Needed: 600 arms a year, two for each pair of load rollers in a pallet truck's forks. An arm stands at either end of the roller pair and holds the axle.

Datum: the axle's centre, forks lowered.

- Axle: 20 mm, hardened and ground. It must neither turn nor slide out, yet the two arms must not be clamped together by it.
- A 32 mm round cross bar, 65 mm forward and 1 mm down, carries the arm.
- Load: 4.7 kN at the axle, across the arm.
- The rollers and their shims end 73 mm from the fork's middle; the fork's side wall begins at 104 mm.
- The floor is 37 mm below and the fork's top sheet 42 mm above. Keep at least 10 mm off the floor.
- The same piece should serve at either end.

The arm is a short cantilever from the cross bar. A 15 mm plate of S355, 46 mm wide, bends at the bar's edge with 4.7 kN × 49 mm/5290 mm³ = 44 MPa. It takes half of the side room and leaves space for welding the bar's end.

Both ends are rounded to 23 mm, so the outline is a plain band that the laser cuts in one pass. It stays 13 mm above the floor at its lowest point.

The hole for the bar has 0.2 mm play, to slide on before welding. The axle's bore is reamed afterwards, in line with the opposite arm.

A 5 mm hole runs right through the plate's edge and across the axle's bore, for a spring pin. Every arm has it, so one piece fits both ends. A pin is driven into only one arm of each pair, and the axle floats in the other.

CAD program (CadQuery, mm):

```python
"""Roller arm, outside the rollers. Its origin is their axle, on one face of the plate; x points back to the fork's tip, y up and z across the fork."""

import math
import cadquery as cq

LEVER = 135
PIVOT = (1290, 31)
ROLLER_D = 74
AXLE = (PIVOT[0] + math.sqrt(LEVER**2 - (ROLLER_D / 2 - PIVOT[1]) ** 2), ROLLER_D / 2)
CRADLE_T = 15
ARM_BOSS = 23
TIE = (PIVOT[0] + 70, PIVOT[1] + 5)
TIE_D = 32
TIE_PLAY = 0.2
PIN_D = 20  # reamed H7
LEAD_IN = 0.5


def seen_from(origin, point):
    return point[0] - origin[0], point[1] - origin[1]


tie = seen_from(AXLE, TIE)
arm = (
    cq.Workplane("XY")
    .pushPoints([(tie[0] / 2, tie[1] / 2)])
    .slot2D(math.hypot(*tie) + 2 * ARM_BOSS, 2 * ARM_BOSS, math.degrees(math.atan(tie[1] / tie[0])))
    .pushPoints([(0, 0)])
    .circle(PIN_D / 2)
    .pushPoints([tie])
    .circle((TIE_D + TIE_PLAY) / 2)
    .extrude(CRADLE_T)
)

# Chamfers both mouths of the reamed bore, the axle's
arm = arm.edges(cq.selectors.RadiusNthSelector(0)).chamfer(LEAD_IN)

# right through, for the spring pin
spring_pin = (
    cq.Workplane("XZ", origin=(0, ARM_BOSS + 1, CRADLE_T / 2))
    .circle(5 / 2)
    .extrude(2 * ARM_BOSS + 2)
)

result = arm.cut(spring_pin)
```
